- Lifts one corner of a 56 g indoor quadcopter; turns clockwise seen from above.
- Thrust: 14 g in hover at 25,000 rpm, 21 g at 30,400 rpm. The motor gives up to 1.3 mN m.
- Heights from the front face of the motor can. The shaft is plain, 1.0 mm in diameter, and ends at 5.2 mm.
- The motor's housing reaches 0.7 mm up, round the shaft; don't touch it. A push on the shaft can slide the motor 0.3 mm down in the housing.
- A guard ring surrounds the rotor at radius 25.2 mm, its crown about 5 mm up. The tips should run inside it.
- Users replace it by hand. The motor's fixing stands a push of 40 N at most.
- It hits furniture and fingers, so it should bend before it breaks.
- 400,000 a year.

PP bends and springs back when a blade hits something, and injection moulding gives the twisted shape at no extra cost. Two blades span 45 mm, which leaves 2.7 mm to the ring.

In hover the air passes the disc at about 6 m/s, from √(0.137 N / (2 x 1.2 x 0.00159 m²)). At radius 14.5 mm the blade moves at 38 m/s, so the air arrives at 9°. I set the blade at 16° there, 24° at 7.5 mm and 12° near the tip, which keeps 6 to 7° of incidence along the working length. The chord is widest, 8.2 mm, at 14.5 mm. Blades are 0.85 mm thick in the middle and 0.6 at the edges, so that they fill.

The 1.1 mm bore has three narrow ribs on a 0.9 mm circle, which crush on the shaft. I estimate 16 to 30 N to press it home, still to be tested. The shaft bottoms in the 4.1 mm bore, so the hub stops 0.4 mm above the housing, or 0.1 mm if the push has slid the motor down by its 0.3 mm of play. It stays clear either way.

CAD program (CadQuery, mm):

```python
"""CW propeller."""

import math
import cadquery as cq

WALL = 0.7  # of the motor's housing, above the can
POD_TOP = 33.2  # top of the motor's housing; like MOTOR_TOP and HUB_Z, a height above the floor that the craft stands on
SHAFT_OUT = 5.2
MOTOR_TOP = POD_TOP - WALL
HUB_Z, HUB_D, HUB_H, PIP_D, PIP_H = 33.6, 4.4, 5.7, 0.9, 1.1
HUB_BORE, HUB_GRIP, HUB_RIB_R = 1.1, 0.9, 0.2  # three narrow ribs crush on the 1 mm shaft, under a push that the motor's fixing bears
HUB_BORE_L = MOTOR_TOP + SHAFT_OUT - HUB_Z  # the shaft bottoms, which sets the propeller's height
BLADE_T, BLADE_EDGE, BLADE_CAMBER = 0.85, 0.6, 0.025  # a mouldable thickness
BLADE = [  # radius, chord in plan, blade angle, height of the chord's middle above the hub's foot
    (1.2, 3, 38, 3.5), (4, 4.8, 31, 3.5), (7.5, 6.6, 24, 3.4), (11, 7.8, 19, 3.3), (14.5, 8.2, 16, 3.2),
    (17.5, 7.6, 14, 3.1), (19.8, 6.3, 13, 3), (21.3, 4.6, 12, 3), (22.1, 2.9, 12, 3), (22.5, 1.2, 12, 3)]


def tan(degrees):
    return math.tan(math.radians(degrees))


def turned(points):
    """A solid of revolution about z, from radii and heights."""
    return cq.Workplane("XZ").polyline(points).close().revolve(360, (0, 0, 0), (0, 1, 0))


def post(diameter, root, tip, draft):
    """A round boss or core pin that measures `diameter` at its tip and widens toward its root."""
    return turned([(0, root), (diameter / 2 + abs(tip - root) * tan(draft), root), (diameter / 2, tip), (0, tip)])


def camber_line(chord, angle, z, bulge=0.0):
    """The three Bezier points of a blade's curve across its chord, leading edge first."""
    half = chord / 2
    rise, sag = half * tan(angle), BLADE_CAMBER * half * half
    return (-half, z + rise - sag), (0, z + sag + 2 * bulge), (half, z - rise - sag)


def blade_section(r, chord, angle, z):
    edge = BLADE_EDGE / 2 / math.cos(math.radians(angle))
    bulge = (BLADE_T - BLADE_EDGE) / 2 / math.cos(math.radians(angle)) * min(1, chord / 3)
    back, face = camber_line(chord, angle, z + edge, bulge), camber_line(chord, angle, z - edge, -bulge)
    return (
        cq.Workplane("YZ", origin=(r, 0, 0))
        .bezier(back)
        .lineTo(*face[2])
        .bezier(face[::-1])
        .close()
        .val()
    )


def make_cw_propeller():
    """Turns clockwise, seen from above. z = 0 is the hub's foot, 1.1 mm above the front face of the motor can."""
    blade = cq.Workplane(obj=cq.Solid.makeLoft([blade_section(*row) for row in BLADE]))
    hub = turned(
        [(0, 0), (HUB_D / 2 - 0.08, 0), (HUB_D / 2, BLADE[0][3]), (HUB_D / 2 - 0.05, HUB_H), (0, HUB_H)]
    ).edges(">Z").fillet(0.7)
    ribs = (
        cq.Workplane("XY")
        .polarArray(HUB_GRIP / 2 + HUB_RIB_R, 60, 360, 3)
        .circle(HUB_RIB_R)
        .extrude(HUB_BORE_L)
    )
    bore = cq.Workplane("XY").circle(HUB_BORE / 2).extrude(HUB_BORE_L).cut(ribs)
    return (
        hub.union(blade)
        .union(blade.rotate((0, 0, 0), (0, 0, 1), 180))
        .union(post(PIP_D, HUB_H - 0.2, HUB_H + PIP_H, 30))
        .cut(bore)
        .cut(turned([(0, 0), (HUB_BORE / 2 + 0.25, 0), (HUB_GRIP / 2 - 0.05, 0.5), (0, 0.5)]))
    )


result = make_cw_propeller()
```
